Electronics trays drop into a robot's narrow central bay and are screwed down from above. We need the support along each wall.

1. Datum: the wall's inner face, the tray's underside, and the tray end nearer the robot's middle.
2. A tray is 216 mm long and its edge lies 4 mm from the wall.
3. M4 screws come down 10 mm from the wall. One tray type has them at 8 and 208 mm from the datum end, the other at 8 and 128 mm. Nobody can hold a nut underneath.
4. Each support carries 10 N, and three times that in a jolt.
5. The wall is 2 mm weldable steel. Nothing may stand above the tray's underside in the 4 mm gap.
6. Left and right walls, both tray types: 2,000 supports a year.

The load is tiny: 30 N on the screw line, 10 mm from the wall, bends a 216 x 2 mm strip to about 2 MPa. So the screws and the number of variants settle the shape.

A flat strip of 2 mm S355 is enough. It is laser-cut and welded to the wall from below, which keeps the fillet out of the gap beside the tray. At 17 mm wide it gives the tray 13 mm to rest on and leaves 7 mm from each screw's centre to the free edge.

Three 5.4 mm holes, at 8, 128 and 208 mm, take pressed-in M4 clinch nuts. Only the two that a tray uses are filled. As the strip is flat, it can be turned over for the opposite wall, so one cut piece serves all four places. The two free corners are rounded to 4 mm.

The model, in FreeCAD:

```python
"""Tray ledge. Welded to a wall from below. One piece serves all four places, with nuts in the two holes that its tray uses.

x and y run from the robot's middle, and z from half the strip's thickness: the wall's inner face is at x = 68,
the tray's end nearer the middle at y = 140, and the tray's underside at z = 1.
"""

import FreeCAD as App
import Part
from FreeCAD import Vector

SHEET = 2
TUB_X = 70
CLINCH_D = 5.4
TRAY_Y = (140, 356)
LEDGE_X, TRAY_HOLE_X, TRAY_HOLE_Y = 51, 58, {-1: (148, 348), 1: (148, 268)}


near, far = TRAY_Y
strip = Part.makeBox(TUB_X - SHEET - LEDGE_X, far - near, SHEET, Vector(LEDGE_X, near, -SHEET / 2))
corners = [e for e in strip.Edges if e.BoundBox.ZLength > SHEET / 2 and abs(e.CenterOfMass.x - LEDGE_X) < 0.01]
strip = strip.makeFillet(4, corners)
holes = [
    Part.makeCylinder(CLINCH_D / 2, 2 * SHEET, Vector(TRAY_HOLE_X, y, -SHEET))
    for y in sorted({*TRAY_HOLE_Y[-1], *TRAY_HOLE_Y[1]})
]
strip = strip.cut(holes)

result = strip
Part.show(result)
```
